This part houses a row of three lamps on top of a crawler's camera carrier, in sewage down to 10 m, with dry gas at 1.5 bar inside; 120 a year. From the middle of the carrier's flat top, and back from its front plane, two studs stand 29 mm to each side and 21 mm back, 25 mm tall plus 4 mm for the head of the M4 screw that holds each, with 9.9 mm heads whose undersides slope at 45° about 20 mm up, and a 5 mm wire hole with an O-ring round it comes up 24 mm back. Level with the front plane, a separate frame seals against this part and holds three 23 mm glasses at a pitch of 29.5 mm, 19 mm up, with M2.5 screws 26 mm to each side and 36.6 mm up and, through an apron below, two M3 screws into the carrier's front; behind the glasses go 21 mm reflectors and a 78 x 16 mm lamp board of about 4 W with two M2 screws.

The pod is milled from a 6061 block and anodised. Its outline follows the lamps: a round-ended bar 97 mm wide with a crowned top, 46 mm high and 46 mm deep, its back edges rounded by 10 mm.

A 5 mm deep pocket takes the board, which lies flat on the floor so that the solid metal behind draws off the heat. One groove runs round all three lamps, 1.15 mm deep for 1.5 mm cord, so a single ring seals the frame. An 8 mm hole back from the pocket meets a 5 mm hole up from the underside, and the wires turn there.

The studs enter blind 10 mm holes. From each end an M8 thread leads in at 19 mm height, just below the slope of the stud's head. A cone-point screw wedges under it and draws the pod down on the O-ring, so no screw has to pass through the lamp space.

The model, in build123d:

```python
"""Lamp pod. The origin lies on the carrier's front plane, 37 mm under the middle of its flat top; x runs across, y up and z forward.
So UP points forward here, REAR up and AHEAD down."""

from functools import cache
from math import acos, atan2, cos, degrees, hypot, radians, sin, tan
from build123d import *

SIDES = (1, -1)
LEFT = (1, 0, 0)
REAR = (0, 1, 0)
AHEAD = (0, -1, 0)
UP = (0, 0, 1)
CUT = Mode.SUBTRACT
GROOVE_W = 2
GROOVE_D = 1.15
PITCH = {1.6: 0.35, 2: 0.4, 2.5: 0.45, 3: 0.5, 4: 0.7, 5: 0.8, 6: 1, 8: 1.25, 10: 1.5, 12: 1.5, 16: 1.5}
CARRIER_TOP = 37
LAMP_PITCH = 29.5
LAMP_D = 21
GLASS_D = 23
LAMP_DEEP = 5
TOP_LAMP_Y = 56
TOP_LAMP_R = 19
CROWN_R = 76
POD_DEEP = 46
LAMP_WAIST = 9.7
LAMP_HOLES = [(s * LAMP_PITCH / 2, 0) for s in SIDES]
CROWN_SCREWS = [(s * 26, 73.6) for s in SIDES]
POD_SEAT, WIRE_Z = 42.5, -24
STUD_X = 29
STUD_Z = -21
STUD_HEAD = 10
STUD_TOP = 62


def outline(points):
    """A closed outline. A third number rounds that corner, or chamfers it if it is negative."""
    corners = []
    for before, here, after in zip(points[-1:] + points[:-1], points, points[1:] + points[:1]):
        at, size = Vector(*here[:2]), here[2] if len(here) > 2 else 0
        a, b = (Vector(*before[:2]) - at).normalized(), (Vector(*after[:2]) - at).normalized()
        half = acos(max(-1, min(1, a.dot(b)))) / 2
        leg = size / tan(half) if size > 0 else -size
        crest = at + (a + b).normalized() * (size / sin(half) - size) if size > 0 else None
        corners.append((at + a * leg, crest, at + b * leg))
    edges = []
    for (start, crest, end), (following, _, _) in zip(corners, corners[1:] + corners[:1]):
        if crest is not None:
            edges.append(Edge.make_three_point_arc(start, crest, end))
        elif (end - start).length > 1e-6:
            edges.append(Edge.make_line(start, end))
        if (following - end).length > 1e-6:
            edges.append(Edge.make_line(end, following))
    face = Face(Wire(edges))
    return face if face.normal_at().Z > 0 else -face


def discs(d, *centres):
    with BuildSketch() as sketch:
        with Locations(*(centres or [(0, 0)])):
            Circle(d / 2)
    return sketch.sketch


def slot(a, b, width):
    with BuildSketch() as sketch:
        with Locations(((a[0] + b[0]) / 2, (a[1] + b[1]) / 2)):
            SlotCenterToCenter(hypot(b[0] - a[0], b[1] - a[1]), width, rotation=degrees(atan2(b[1] - a[1], b[0] - a[0])))
    return sketch.sketch


def polar(r, angle):
    return r * cos(radians(angle)), r * sin(radians(angle))


def prism(sketch, axis, start, end, mode=Mode.ADD):
    """Extrudes a sketch along x (drawn in y, z), y (in x, z) or z (in x, y)."""
    plane, way = {"x": (Plane.YZ.offset(start), LEFT), "y": (Plane.XZ.offset(-start), REAR), "z": (Plane.XY.offset(start), UP)}[axis]
    extrude(plane * sketch, end - start, dir=way, mode=mode)


def turned(points, mode=Mode.ADD):
    """Revolves a half section of (diameter, z, corner) about z."""
    revolve(Plane.XZ * outline([(d / 2, *rest) for d, *rest in points]), Axis.Z, mode=mode)


def face_groove(shape, axis, face, into):
    """An O-ring's groove in a flat face; shape(grow) is the line that the ring follows."""
    prism(shape(GROOVE_W / 2) - shape(-GROOVE_W / 2), axis, face, face + into * GROOVE_D, CUT)


def facing(way, *points):
    """Places at these points, with z along the way out of the metal."""
    return [Location(Plane(origin=p, z_dir=way)) for p in points]


def level(z, points, way=UP):
    return facing(way, *[(x, y, z) for x, y in points])


def flanks(x, points, sides=SIDES):
    """Places on the left and the right flank, facing outward."""
    return [at for s in sides for at in facing((s, 0, 0), *[(s * x, y, z) for y, z in points])]


def holes(places, steps):
    """Cuts a hole whose wall runs through these (diameter, depth) points at each place."""
    with BuildPart() as tool:
        turned([(0, -steps[0][1]), *[(d, -depth) for d, depth in steps], *([(0, -steps[-1][1])] if steps[-1][0] else [])])
    with Locations(*places):
        add(tool.part, mode=CUT)


def point(d, depth):
    return [(d, depth), (0, depth + 0.3 * d)]


def drilled(places, d, depth, blind=False, over=0):
    holes(places, [(d, -over), *(point(d, depth) if blind else [(d, depth)])])


def tapped(places, size, depth, pitch=None):
    pitch = pitch or PITCH[size]
    core = round(size - pitch + 0.001, 1)
    holes(places, [(size, 0), (size, depth), (core, depth), *point(core, depth + 1.6 * pitch)])


def shifted(points, u, v):
    return [(x + u, y + v) for x, y in points]


def lamp_line(height, radius):
    return slot((-LAMP_PITCH, height), (LAMP_PITCH, height), 2 * radius)


def lamp_ring(height):
    return lambda grow: lamp_line(height, GLASS_D / 2 + 1.8 + grow)


def clusters(height):
    return [(k * LAMP_PITCH, height) for k in (-1, 0, 1)]


def lamp_pocket(height):
    """The reflectors' rims stand on its edge, and back the glasses."""
    prism(lamp_line(height, LAMP_WAIST) + discs(LAMP_D + 0.2, *clusters(height)), "z", -LAMP_DEEP, 0, CUT)
    face_groove(lamp_ring(height), "z", 0, -1)
    tapped(level(-LAMP_DEEP, shifted(LAMP_HOLES, 0, height)), 2, 5.2)
    drilled(level(-LAMP_DEEP, [(0, height)]), 8, -LAMP_DEEP - WIRE_Z + 3, blind=True)


def pod_outline():
    """A round-ended bar with a crowned top."""
    lean = degrees(acos(LAMP_PITCH / (CROWN_R - TOP_LAMP_R)))
    centre = TOP_LAMP_Y - (CROWN_R - TOP_LAMP_R) * sin(radians(lean))
    x, y = polar(CROWN_R, lean)
    with BuildSketch() as pod:
        with BuildLine():
            ThreePointArc((x, centre + y), (0, centre + CROWN_R), (-x, centre + y))
            for s in SIDES:
                ThreePointArc((s * x, centre + y), (s * (LAMP_PITCH + TOP_LAMP_R), TOP_LAMP_Y), (s * LAMP_PITCH, TOP_LAMP_Y - TOP_LAMP_R))
            Line((-LAMP_PITCH, TOP_LAMP_Y - TOP_LAMP_R), (LAMP_PITCH, TOP_LAMP_Y - TOP_LAMP_R))
        make_face()
    return pod.sketch


POD_ROUND = 10


@cache
def make_lamp_pod():
    with BuildPart() as pod:
        prism(pod_outline(), "z", -POD_DEEP, 0)
        fillet(pod.faces().sort_by(Axis.Z)[0].edges(), POD_ROUND)
        lamp_pocket(TOP_LAMP_Y)
        tapped(level(0, CROWN_SCREWS), 2.5, 6)
        drilled(facing(AHEAD, (0, CARRIER_TOP, WIRE_Z)), 5, TOP_LAMP_R)
        holes(facing(AHEAD, *[(s * STUD_X, CARRIER_TOP, STUD_Z) for s in SIDES]), [(STUD_HEAD, 0), *point(STUD_HEAD, STUD_TOP + 4.5 - CARRIER_TOP)])
        holes(flanks(POD_SEAT, [(TOP_LAMP_Y, STUD_Z)]), [(13, -8), (13, 0), (8, 0), (8, POD_SEAT - STUD_X)])  # M8
    return pod.part


result = make_lamp_pod()
```
